Inside a drinking fountain's valve, this part carries the rubber ring that shuts off the water. Heights are from the flat valve seat, with the supply below.

- A 5.5 mm throat runs up from the seat to +8 mm. Water leaves it sideways through a 5 mm hole centred at +4 mm.
- Above the throat, a 5.0 mm guide bore runs to +16 mm.
- The button's M5 × 0.5 threaded hole starts at +27 mm at rest and is tapped 12 mm deep. The travel is set by screwing.
- Below the seat is a 15 mm bore, narrowing to 12 mm at -6.2 mm and to 8 mm at -12.2 mm.
- Seals: a 3.6 × 2.4 mm O-ring on the seat and a 3 × 1.2 mm O-ring in the guide.
- The part enters from below and moves 3 mm down to open, passing 1.8 L/min.
- Spring pull is 4 to 6 N; water pressure is up to 7 bar.
- Drinking water, no lead. 3,000 a year.

Since the stem enters from below, only its head may be wider than the 5 mm guide. I turn it from 304 stainless bar, which suits drinking water and a sliding seal.

The 9.4 mm head leaves a 2.1 mm gap under the seat when shut, squeezing the 2.4 mm ring by about 12%. Above it, the stem narrows to 3 mm for a length of 9 mm. In the 5.5 mm throat this leaves 16.7 mm² for water, the area of a 4.6 mm bore.

The 4.95 mm lands slide in the guide. The upper O-ring's groove is centred 18 mm from the head's lower face, so the ring stays inside the guide at both ends of the 3 mm travel.

The last 12 mm carries the M5 × 0.5 thread. Its 6g crests pass the guide. A 1.2 mm screwdriver slot in the head lets the fitter set the travel from below. The load is small: 26 N on the 3 mm neck is under 4 MPa.

The part in CadQuery (millimetres):

```python
"""Stem, upright. Z = 0 is the head's lower face, 4.5 mm below the valve seat when shut."""

import cadquery as cq

POPPET_D, POPPET_T, LAND_D, SEAL_Z, STEM_L, SLOT_WIDE, SLOT_DEEP = 9.4, 2.4, 4.95, 18, 41, 1.2, 1  # stem
STEM_THREAD = 5
STEM_THREAD_L = 12
SEAT_RING = (3.6, 2.4)
STEM_SEAL = (3, 1.2)


def ring(outside, bore, height):
    return cq.Workplane("XY").circle(outside / 2).circle(bore / 2).extrude(height)


STEM_GROOVES = [(STEM_SEAL[0], SEAL_Z - 0.8, SEAL_Z + 0.8), (3, 6, 15), (SEAT_RING[0], POPPET_T, POPPET_T + 2.5)]  # d, from, to: seal, neck, seat ring

r, screw, run_out = LAND_D / 2, STEM_THREAD / 2, STEM_L - STEM_THREAD_L  # the thread is 6g, so its crests pass the guide
stem = (
    cq.Workplane("XZ")
    .polyline([
        (0, 0),
        (POPPET_D / 2, 0),
        (POPPET_D / 2, POPPET_T),
        (r, POPPET_T),
        (r, run_out),
        (screw, run_out),
        (screw, STEM_L - 0.5),
        (screw - 0.5, STEM_L),
        (0, STEM_L),
    ])
    .close()
    .revolve(360, (0, 0, 0), (0, 1, 0))
)
for d, low, high in STEM_GROOVES:
    stem = stem.cut(ring(POPPET_D, d, high - low).translate((0, 0, low)))
stem = stem.cut(
    cq.Workplane("XY").box(2 * POPPET_D, SLOT_WIDE, SLOT_DEEP, centered=(True, True, False))
)  # for a screwdriver

result = stem
```
